A field robot's battery comes out through an opening in the chassis's rear wall. Design the removable piece that goes over it. Widths are from the middle plane, heights from the ground.

- Opening: ±148 mm wide, 308 to 494 mm high, in a flat steel wall.
- The wall has M5 threads at (±165, 313), (±165, 499) and (0, 504).
- The opening weakens the chassis. With the robot standing on two opposite wheels, about 0.85 kN of shear must cross it from side to side.
- With the piece in place, a hand must reach the battery's isolator (44 mm across, at height 413 mm) and its charging socket (30 mm, at 458 mm). Both are on the middle plane, about 110 mm inside.
- Wheel motors reach up to 280 mm below it; the deck starts at 520 mm.
- The chassis's side walls, at ±195 mm, run on 40 mm past the outer face of this wall. Their top flanges reach in to ±143 mm, with the underside at 515 mm; the piece must stay below them.
- The battery is sealed; rain and mud may enter.
- 24 a year.

Two demands pull apart here: the piece has to carry shear like a closed wall, yet let a hand through. A truss does both. I cut a 354 x 213 mm plate of 3.04 mm mild steel by laser, with three triangular windows, and powder-coat it.

The middle triangle stands on its point and is about 240 mm wide at the top, so isolator and charging socket are reached with the hatch on. Between the triangles run two diagonals about 28 mm wide. An upright cut meets only one of them, so each carries the full 0.85 kN. At roughly 50° that makes 1.1 kN along the strip, or 1.1 kN / (28 x 3 mm) = 13 MPa.

The screw holes are 6 mm for M5, which allows for the welded wall's tolerance. The shear then passes by the friction of five tight screws, so all of them must be fitted before driving. The window corners are rounded by 6 mm.

CAD program (build123d, mm):

```python
"""Battery hatch."""

import math
from build123d import *

def both(half, about=0):
    return about - half, about + half


def grid(us, vs):
    return [(u, v) for u in us for v in vs]


THIN_PLATE = 4.76
BRACKET_SHEET = 3.04
CLEAR = {2: 2.4, 2.5: 2.9, 3: 3.4, 4: 4.5, 5: 5.5, 6: 6.6, 8: 9, 10: 11}
FLOOR_TOP = 308
UPPER_WINDOWS = [[(0, 328), (128, 478), (-128, 478)], [(34, 324), (168, 324), (168, 480)], [(-34, 324), (-168, 324), (-168, 480)]]
HATCH_SCREWS = grid(both(165), (313, 499)) + [(0, 504)]
CUT = Mode.SUBTRACT
UP = (0, 0, 1)
RIGHT = (1, 0, 0)
REAR = (0, 1, 0)
WAYS = {"x": RIGHT, "y": REAR, "z": UP}


def square_to(axis, level):
    """The sketch plane at that level: (x, y) square to z, (x, z) square to y, (y, z) square to x."""
    return {"x": Plane.YZ.offset(level), "y": Plane.XZ.offset(-level), "z": Plane.XY.offset(level)}[axis]


def outline(corners, plane=Plane.XY, r=0):
    """A polygon; a third number at a corner is its radius."""
    radii = {tuple(c[:2]): c[2] if len(c) > 2 else r for c in corners}
    with BuildSketch(plane) as sketch:
        Polygon(*radii, align=None)
        for radius in sorted(set(radii.values()) - {0}):
            fillet([v for v in sketch.vertices() if any(math.dist((v.X, v.Y), p) < 1e-5 for p in radii if radii[p] == radius)], radius)
    return sketch.sketch


def pad(corners, span, axis="z", r=0, mode=Mode.ADD):
    extrude(outline(corners, square_to(axis, min(span)), r), max(span) - min(span), dir=WAYS[axis], mode=mode)


def block(x, y, z, r=0, axis="z", mode=Mode.ADD):
    """A block between limits, its edges along the axis rounded by r."""
    u, v, span = {"x": (y, z, x), "y": (x, z, y), "z": (x, y, z)}[axis]
    pad([(u[0], v[0]), (u[1], v[0]), (u[1], v[1]), (u[0], v[1])], span, axis, r, mode)


def boss(d, span, at=((0, 0),), axis="z", mode=Mode.ADD):
    with BuildSketch(square_to(axis, min(span))) as sketch:
        with Locations(*at):
            Circle(d / 2)
    extrude(sketch.sketch, max(span) - min(span), dir=WAYS[axis], mode=mode)


def holes(d, span, at=((0, 0),), axis="z"):
    boss(d, span, at, axis, CUT)


def end_windows(windows):
    for window in windows:
        pad(window, (0, THIN_PLATE), "y", 6, CUT)


with BuildPart() as hatch:
    block(both(177), (0, BRACKET_SHEET), (FLOOR_TOP - 8, 513), 6, "y")
    end_windows(UPPER_WINDOWS)
    holes(CLEAR[5] + 0.5, (0, BRACKET_SHEET), HATCH_SCREWS, "y")

result = hatch.part
```
